- Holds a ring magnet on a motor's rear shaft, so that a sensor can count turns; up to 5,000 rpm.
- Datum: the magnet's outer face, z 0, positive toward the motor.
- Magnet: brittle bonded ferrite, 15.5 mm outside, 7 mm bore, z 0 to 3. It must not crack or slip.
- Motor shaft: 3.175 mm, round and plain, with its end at z 0.2.
- Motor's rear boss, 8 mm across, and the sensor board both face the hub at z 5. Neither may be touched.
- The hub is pushed on against a gauge, which sets the sensor's gap.
- Load: only the magnet's own inertia.
- 60,000 a year.

A brittle ring pressed on a solid hub would burst at the tight end of tolerance. So the hub touches its bore only with six fine crush ribs, 7.09 mm over their crests, which give way before the magnet does. Between them the hub is 6.79 mm and clear of the bore. Acetal is soft and springy enough for this, and injection moulding makes the ribs for nothing.

The shaft has no flat, so the hub's bore is six-sided, 3.085 mm across the flats. The flats grip the round shaft and the corners leave room to stretch. Each rib stands over a flat.

A flange 9 mm across and 1 mm thick stops the magnet at z 3. The hub ends at z 4, a millimetre short of the boss and the board. The ribs taper at the outer end, where the magnet enters, and the bore has a lead-in at the other.

The model, in CadQuery:

```python
"""Magnet hub."""

import math

import cadquery as cq

RIB = 1.2
LEAD_IN = 0.4
FIT_RIB_CREST, FIT_RIB_H = 0.2, 0.15  # crush ribs under a pressed-on ring, with flanks of 45 degrees
MOTOR_SHAFT_D = 3.175
MAGNET_T = 3
MAGNET_BORE = 7
HUB_FLANGE_D, HUB_FLANGE_T, HUB_PRESS = 9, 1, 0.09
HUB_FLATS = 6


def turned(*points):
    """A section (radius, level), revolved about Z."""
    return cq.Workplane("XZ").polyline(points).close().revolve(360, (0, 0, 0), (0, 1, 0))


seat_d, top = MAGNET_BORE + HUB_PRESS, MAGNET_T + HUB_FLANGE_T

# A straight knurl of crush ribs, one over each flat of the bore, which grip the brittle magnet without bursting it
rib_diagonal = RIB * math.sqrt(2)
seat = (
    cq.Workplane("XY")
    .circle(seat_d / 2 - FIT_RIB_H)
    .extrude(MAGNET_T)
    .polarArray((seat_d + FIT_RIB_CREST - rib_diagonal) / 2, 180 / HUB_FLATS, 360, HUB_FLATS)
    .polygon(4, rib_diagonal)
    .extrude(MAGNET_T)
    .intersect(
        turned((0, 0), (seat_d / 2 - LEAD_IN, 0), (seat_d / 2, LEAD_IN), (seat_d / 2, MAGNET_T), (0, MAGNET_T))
    )
)

flange = turned((0, MAGNET_T), (HUB_FLANGE_D / 2, MAGNET_T), (HUB_FLANGE_D / 2 - 0.1, top), (0, top))

# A six-sided bore, whose flats grip the motor's shaft
bore = (
    cq.Workplane("XY")
    .polygon(HUB_FLATS, (MOTOR_SHAFT_D - HUB_PRESS) / math.cos(math.pi / HUB_FLATS))
    .extrude(top)
)

# The lead-in at the mouth of the bore
funnel = turned(
    (0, top),
    (MOTOR_SHAFT_D / 2 + LEAD_IN, top),
    (MOTOR_SHAFT_D / 2 - LEAD_IN, top - 2 * LEAD_IN),
    (0, top - 2 * LEAD_IN),
)

result = flange.union(seat).cut(bore).cut(funnel)
```
